Close the rear of a round motor pod that hangs under a robot's elbow. The pod swings with the forearm, close above the floor of a fork.

Positions are from the centre of the pod's flat rear face.
- The pod is 70 mm across outside and 63 mm inside. Above the centre its flanks run straight up, so its rear face has a corner on each side there.
- The motor's encoder stands 6 mm out of the face, within 17 mm of the centre. Its lead bends upward and back into the pod, through a notch 8 mm wide that reaches 33.7 mm above the centre and must be covered too.
- M3 threads, 6 mm deep, lie 23 mm up and 29 mm to each side.
- The elbow's axis runs crosswise, 63 mm above the centre and 40 mm ahead of the face. As the pod swings, every point of the closure must stay within 107 mm of that axis.
- It carries no load, but keeps dust and fingers off the encoder.

Quantity: 100 a year. Use is indoors.

The encoder asks for depth, and the fork's floor limits it. A plain drum 68 mm across and 11 mm deep would have its lower rear edge √(51² + 97²) = 109.6 mm from the elbow's axis, beyond the 107 mm allowed.

So the closure is a shallow dome. It starts 68 mm wide, is 66 mm wide at 3 mm depth, then slopes in to a flat end at 11 mm, with an 8 mm radius at that end's edge. Its farthest point is now 105.2 mm from the axis. Inside, the hollow is 9 mm deep over the middle 40 mm, which leaves about 3 mm behind the encoder.

It is sintered in PA12, with a skin of 2 mm at the flat end and 1.5 mm at its thinnest, where the slope begins. Two pads, 11 mm across and 3 mm thick, carry the M3 screws. The dome passes 0.8 mm clear of the 6.4 mm room for their heads, so the recesses in the program cut nothing.

The model, in CadQuery:

```python
"""Pod back. The origin lies on the elbow's axis, with x ahead and z up; the centre of the pod's rear face is at x = -40, z = -63."""

import cadquery as cq

POD_D = 70
POD_Z = -63
POD_X = (-40, 28)
POD_REAR_SCREWS = [(-29, -40), (29, -40)]

# Closes the pod behind the roll motor
r = POD_D / 2
centre = (POD_X[0], 0, POD_Z)
back = cq.Plane(origin=centre, xDir=(0, 1, 0), normal=(-1, 0, 0))  # its y points down
section = cq.Plane(origin=centre, xDir=(0, 1, 0), normal=(0, 0, 1))  # x is the radius, y the way back
spots = [(y, POD_Z - z) for y, z in POD_REAR_SCREWS]

cavity = (
    cq.Workplane(section)
    .polyline([(0, 0), (r - 2.6, 0), (r - 3.6, 2.3), (20, 9), (0, 9)])
    .close()
    .revolve(360, (0, 0), (0, 1))
)
lugs = cq.Workplane(back).pushPoints(spots).circle(11 / 2).extrude(3)
heads = cq.Workplane(back).workplane(offset=3).pushPoints(spots).circle(6.4 / 2).extrude(7)
holes = cq.Workplane(back).pushPoints(spots).circle(3.5 / 2).extrude(3)

cap = (
    cq.Workplane(section)
    .polyline([(0, 0), (r - 1, 0), (r - 2, 3), (21, 11), (0, 11)])
    .close()
    .revolve(360, (0, 0), (0, 1))
    .faces("<X")
    .edges()
    .fillet(8)
    .union(lugs)
    .cut(cavity)
    .cut(heads)
    .cut(holes)
)

result = cap
```
